This winding delivers the output of a 33 kVA alternator: 230/400 V, 50 Hz, 47.6 A a phase, with a loaded neutral. A separate circuit of about 100 V and 2.2 A must feed the voltage regulator.

Datum: the shaft's axis and the core's end faces.
- Core: 210 mm long, bore radius 95 mm, 36 slots between parallel 9 mm teeth. The slots reach from radius 97.5 to 119 mm.
- Rotor: four poles, 1,500 rpm, 17.3 mWb a pole. It is pushed in through the bore.
- Housing: inside radius at least 155 mm. Cooling air must pass between it and the coil ends.
- End covers: at least 68 mm from the core's faces.
- Third-harmonic voltage must be suppressed, since it would load the neutral.
- Cooling air up to 60 °C, vibration from a diesel engine, damp standstill.
- We build 400 alternators a year.

Voltage fixes the turns. I wind three phases in star, in two layers, with coils spanning 6 of the 9 slots in a pole. This 2/3 pitch cancels the third harmonic. It costs 13% of the voltage, and spreading each phase over three slots brings the winding factor to 0.83. Then 4.44 x 50 x 72 x 0.83 x 0.0173 = 230 V, so each phase has 72 turns, or 12 conductors a slot.

Each conductor is seven enamelled copper wires of 1.2 mm, which bend into the slots more easily than one thick wire. Their 7.9 mm2 carry 47.6 A at 6 A/mm2. Copper fills 95 of about 214 mm2 in a slot; liners and the regulator's auxiliary winding share the rest.

The coil ends reach 50 mm beyond the core, 18 mm short of the covers. They stay outside radius 97 mm, so the rotor passes, and within 133 mm, which leaves a 22 mm ring for air. Class H insulation and varnish hold the winding solid against heat, damp and shaking.

The part in build123d (millimetres):

```python
"""Stator winding. X is the shaft's axis; the origin lies midway between the core's end faces."""

import math
from itertools import pairwise
from build123d import *

X, Y, Z = Vector(1, 0, 0), Vector(0, 1, 0), Vector(0, 0, 1)
BOTH = (-1, 1)
CORE_L = 210
SLOTS, SLOT_RS, TOOTH_W, OVERHANG = 36, (97.5, 119), 9, 50


def outline(*corners):
    """A polygon; a third number rounds that corner."""
    area = sum(a[0] * b[1] - a[1] * b[0] for a, b in pairwise((*corners, corners[0])))
    with BuildSketch() as sketch:
        Polygon(*[c[:2] for c in (corners if area > 0 else corners[::-1])], align=None)
        for c in corners:
            if len(c) > 2 and c[2]:
                fillet(sketch.vertices().sort_by_distance((*c[:2], 0))[0], c[2])
    return sketch.sketch


def around(shape, count, start=0):
    with BuildSketch() as sketch:
        with PolarLocations(0, count, start):
            add(shape)
    return sketch.sketch


def prism(section, axis, start, end, mode=Mode.ADD):
    """Extrudes a section along X (drawn in y, z), Y (x, z) or Z (x, y)."""
    plane = Plane.YZ.offset(start) if axis.X else Plane.XZ.offset(-start) if axis.Y else Plane.XY.offset(start)
    extrude(plane * section, amount=end - start, dir=axis, mode=mode)


def about(width, centre=0):
    return centre - width / 2, centre + width / 2


def turned(axis, *profile, at=(0, 0, 0), mode=Mode.ADD):
    """Revolves a profile of (place along the axis, radius)."""
    revolve(Plane(at, x_dir=axis, z_dir=Y if axis.Z else Z) * outline(*profile), Axis(at, axis), mode=mode)


def slot_ring(count, radii, tooth):
    """The slots between parallel teeth."""
    inner, outer = ((r, r * math.tan(math.pi / count) - tooth / 2) for r in radii)
    return around(outline(inner, outer, (outer[0], -outer[1]), (inner[0], -inner[1])), count)


with BuildPart() as part:
    prism(slot_ring(SLOTS, SLOT_RS, TOOTH_W), X, *about(CORE_L + 20))
    for e in BOTH:
        near, far = e * (CORE_L / 2 + 8), e * (CORE_L / 2 + OVERHANG)
        turned(X, (near, SLOT_RS[0] - 0.5), (far, SLOT_RS[0] + 3, 10), (far, SLOT_RS[1] + 14, 14), (near, SLOT_RS[1] + 5))

result = part.part
```
